An inspection quadcopter meets walls nose first, and this part holds its camera and two lamps there and takes the bump, up to 100 N. It closes a 41 x 20 mm window, its corners rounded to 4 mm, in the front wall, centred 16.6 mm above the rim's underside; from the middle of the craft, M2 threads lie at ±23 mm and heights of 8 and 20.2 mm, and 2 mm location holes at ±8 mm and 28.8 mm. The camera is 19 mm square and 10 mm deep, with a 14 mm lens barrel whose 11 mm glass stands 6.8 mm ahead of its front shoulder, and M2 threads in its sides 4 mm behind that shoulder; it sees a wide angle. Each lamp board, 9.2 x 18.4 mm with a 3.45 mm LED, sits at ±15.2 mm with screws 13 mm apart in height. Yearly need: 500.

The glass must never be the first thing to touch. A square pod, 21.4 mm wide, therefore runs on past the lens as a hood and ends 2 mm ahead of the glass. Its wall is about 1 mm at the lip. From the centre of the glass the opening still leaves a view of some 155 degrees.

The camera slides in from behind and stops against a 1.1 mm wall with a hole for the lens. Two screws through the pod's sides hold it. Bumps go from the hood through the pod into the plate and the end wall, and miss the camera. The 100 N is to be tested.

The lamps sit in flared holes, 5.4 mm at the back, in the 1.7 mm plate, with their boards behind it. Four countersunk screws and two 1.8 mm pins fix the plate. Moulding in PA6-GF30 makes plate, pod and hood in one; only the camera's side holes are drilled.

The part in build123d (millimetres):

```python
"""Nose panel, drilled for the camera's side screws. X runs across the craft from its middle, Y up from the rim's underside, and Z forward from the front wall."""

import math
from build123d import *

WIDTH = 183
LENGTH = 197.5
DRAFT = 0.6
SLOPE = math.tan(math.radians(DRAFT))
UP, DOWN = (Align.CENTER, Align.CENTER, Align.MIN), (Align.CENTER, Align.CENTER, Align.MAX)
SIDES = (-1, 1)
M2 = 2
M2_CLEAR = 2.2
M2_SINK = 3.8
ROTOR_X, ROTOR_Y = 50, 46.5
HALF_W = WIDTH / 2
RIM_R = HALF_W - ROTOR_X
HALF_L = ROTOR_Y + RIM_R
SEAM = 3.6  # height of the front wall's lower edge above the rim's underside
LEAD_IN = 0.3
PANEL_W, PANEL_T, PANEL_LOW, PANEL_SIDE, PANEL_TOP, PANEL_CROWN, PANEL_ARCH = 51, 1.7, 5.4, 21.8, 31.1, 11.5, 17
PANEL_SCREW_X, PANEL_SCREW_Z, PANEL_PITCH = 23, 14.1, 12.2
WINDOW_Z = 16.6
PIN_X = 8
PIN_Z = 28.8
PIN_D = 1.8
PIN_L = 1.8
LED_Z = 21.3
CAMERA = 19
CAMERA_SCREW = 4
LENS_D = 14
POD_W = 21.4
POD_H = 10.4
POD_WALL = 1.1
POD_R = 3
POD_PLAY = 0.2
HOOD_W = 18.8
CAMERA_AT = POD_H - POD_WALL
LAMP_X = 15.2
LAMP_PITCH = 13
LAMP_HOLE = 5.4
NOSE = LENGTH - 2 * (HALF_L - (LED_Z - SEAM) * SLOPE) - PANEL_T - M2 - 0.1  # from the front wall to the lip of the hood
PANEL_SCREWS = [(i * PANEL_SCREW_X, PANEL_SCREW_Z + j * PANEL_PITCH / 2) for i in SIDES for j in SIDES]
PANEL_PINS = [(side * PIN_X, PIN_Z) for side in SIDES]


def panel_blank():
    """The arched plate, with its four countersinks and the two pins that place it."""
    with BuildPart() as plate:
        with BuildSketch() as outline:
            half = [(PANEL_W / 2, PANEL_LOW), (PANEL_W / 2, PANEL_SIDE), (PANEL_CROWN, PANEL_TOP)]
            Polygon(*half, *[(-x, z) for x, z in half[::-1]], align=None)
            fillet(outline.vertices().group_by(Axis.Y)[-1], PANEL_ARCH)
            fillet([v for v in outline.vertices() if abs(v.X) > PANEL_SCREW_X], 1.2)
        extrude(amount=PANEL_T)
        fillet(plate.edges().group_by(Axis.Z)[-1], 0.5)
        with Locations(*[(x, z, PANEL_T) for x, z in PANEL_SCREWS]):
            CounterSinkHole(M2_CLEAR / 2, M2_SINK / 2, PANEL_T, 90)
        with Locations(*PANEL_PINS):
            Cylinder(PIN_D / 2, PIN_L, align=DOWN)
        chamfer(plate.edges().group_by(Axis.Z)[0], LEAD_IN)
    return plate.part


def pod_hollow():
    """The room for the camera, which stops against the wall behind the hood."""
    depth = POD_H - POD_WALL
    side = CAMERA + POD_PLAY + 2 * depth * SLOPE
    return extrude(Pos(0, WINDOW_Z) * RectangleRounded(side, side, POD_R - POD_WALL), depth, taper=DRAFT)


def nose_moulding():
    """The front plate, with the camera's pod between two lamp holes. The pod runs on past the lens as a hood, which takes a bump."""
    plate, room = panel_blank(), pod_hollow()
    with BuildPart() as panel:
        add(plate)
        with BuildSketch():
            with Locations((0, WINDOW_Z)):
                RectangleRounded(POD_W, POD_W, POD_R)
        extrude(amount=NOSE, taper=DRAFT)
        with BuildSketch(Plane.XY.offset(POD_H)):
            with Locations((0, WINDOW_Z)):
                RectangleRounded(HOOD_W, HOOD_W, POD_R - (POD_W - HOOD_W) / 2)
        extrude(amount=NOSE - POD_H, taper=-DRAFT, mode=Mode.SUBTRACT)
        fillet(panel.edges().group_by(Axis.Z)[-1], LEAD_IN)
        add(room, mode=Mode.SUBTRACT)
        chamfer(panel.edges(Select.LAST).group_by(Axis.Z)[0], LEAD_IN)
        with Locations((0, WINDOW_Z, POD_H)):
            Hole(LENS_D / 2 + 0.2, POD_WALL)
        with Locations(*[(side * LAMP_X, WINDOW_Z) for side in SIDES]):
            Cone(LAMP_HOLE / 2, LAMP_HOLE / 2 + 0.6, PANEL_T, align=UP, mode=Mode.SUBTRACT)
            with GridLocations(0, LAMP_PITCH, 1, 2):
                Cylinder(M2_CLEAR / 2, PANEL_T, align=UP, mode=Mode.SUBTRACT)
    return panel.part


moulding = nose_moulding()
with BuildPart() as panel:
    add(moulding)
    with Locations(Pos(0, WINDOW_Z, CAMERA_AT - CAMERA_SCREW) * Rot(Y=90)):
        Cylinder(M2_CLEAR / 2, POD_W + 2, mode=Mode.SUBTRACT)

result = panel.part
```
